A small motor stands above a flywheel and has to turn it, while its own bearing keeps the flywheel's top centred. Design the piece on the motor's 2 mm shaft, which sticks out 9.5 mm downward. Measured up from the shaft's end, the flywheel's hub has a toothed socket from −0.5 to 4.5 mm, with ten teeth of module 0.5, then a round bore of 5.58 mm up to its top at 7.5 mm. The motor is plugged in blind, from above, through a 6.08 mm hole in a plate, and must come out the same way. The flywheel can rise by 0.5 mm. Torque is 1.4 mN m in running and 4.1 mN m stalled, at up to 5,500 rpm. 50,000 a year, indoor use.

Centring and driving are kept apart. A plain collar, 5.5 mm across and 2.2 mm long, fits the round bore with 0.08 mm of play and holds the flywheel true. The ten teeth below are cut back to 5.2 mm across, so they only drive. Stalled, they share about 4.1 / 2.5 = 1.6 N.

Nobody can see the teeth meet, so their first 0.9 mm is bevelled to find the gaps. The widest part clears the plate's hole by 0.29 mm all round.

The piece is 7.4 mm long and pressed on flush with the shaft's end, which leaves 0.5 mm to the socket's floor. Its bore has six flats, 1.92 mm apart. Only these are crushed, so a wall of about 1 mm under the teeth isn't split.

It is moulded in acetal, which slides well. Teeth, collar and bore lie in the same mould half and so stay concentric.

The model, in FreeCAD:

```python
"""Motor pinion. Pressed on flush with the shaft's end; teeth and collar pass the plate's hole with room to spare"""

import FreeCAD as App
import Part
from FreeCAD import Vector
from math import acos, cos, degrees, pi, radians, sin, tan

GRIP = 0.08  # by which a peg is larger than its hole
ROD_D = 2
MODULE, PRESSURE, SHIFT, BACKLASH = 0.5, 20, 0.3, 0.06
MOTOR_TEETH = 10
MOTOR_PINION_L, COLLAR_D, COLLAR_L, SPLINE_LEAD = 7.4, 5.5, 2.2, 0.9


def grip(d, top, length, tight=GRIP):
    """Six-sided holes for thin pegs and shafts: only the flats are crushed, so a tight fit does not split the boss"""
    corner_r = (d - tight) / 2 / cos(radians(30))
    corners = [Vector(*polar(corner_r, 30 + 60 * k), top) for k in range(7)]
    hole = Part.Face(Part.makePolygon(corners)).extrude(Vector(0, 0, -length))
    r, depth = (d + 0.16) / 2, 0.25
    lead = Part.makeCone(r - depth * tan(radians(30)), r, depth, Vector(0, 0, top - depth))
    lead.rotate(Vector(0, 0, 0), Vector(0, 0, 1), 30)  # keeps the cone's seam in a corner of the hole
    return hole, lead


def polar(r, angle):
    return r * cos(radians(angle)), r * sin(radians(angle))


def teeth(count, grow, tip, z):
    """The outline of an involute spur gear, with a tooth on +x; its teeth are stubbed at the tip radius."""
    angle = radians(PRESSURE)
    pitch = MODULE * count / 2
    base, root = pitch * cos(angle), pitch - MODULE * (1.25 - SHIFT) + grow
    at_base = (pi / 2 + 2 * SHIFT * tan(angle)) / count + (grow - BACKLASH / 2) / pitch + tan(angle) - angle

    def flank(r, side, turn):
        roll = acos(min(base / r, 1))
        return Vector(*polar(r, turn + side * degrees(at_base - tan(roll) + roll)), z)

    middle = (2 * base + tip) / 3
    edges = []
    for k in range(count):
        turn = k * 360 / count
        following = (k + 1) % count * 360 / count
        edges += [
            Part.LineSegment(flank(root, -1, turn), flank(base, -1, turn)).toShape(),
            Part.Arc(*[flank(r, -1, turn) for r in (base, middle, tip)]).toShape(),
            Part.LineSegment(flank(tip, -1, turn), flank(tip, 1, turn)).toShape(),
            Part.Arc(*[flank(r, 1, turn) for r in (tip, middle, base)]).toShape(),
            Part.LineSegment(flank(base, 1, turn), flank(root, 1, turn)).toShape(),
            Part.LineSegment(flank(root, 1, turn), flank(root, -1, following)).toShape(),
        ]
    return Part.Wire(edges)


def spline(grows, tips, length):
    """The stub teeth that couple motor and flywheel, bevelled at the bottom so that they find each other; sizes at that end, the bevel's foot and the far end."""
    sections = [teeth(MOTOR_TEETH, grow, tip, z) for grow, tip, z in zip(grows, tips, (0, SPLINE_LEAD, length))]
    return Part.makeLoft(sections, True, True)


neck = MOTOR_PINION_L - COLLAR_L
gear = spline((-0.2, 0, 0), [COLLAR_D / 2 - 0.15] * 3, neck)
gear = gear.fuse(Part.makeCylinder(COLLAR_D / 2, COLLAR_L, Vector(0, 0, neck)))
for tool in grip(ROD_D, MOTOR_PINION_L, MOTOR_PINION_L):
    gear = gear.cut(tool)

result = gear
Part.show(result)
```
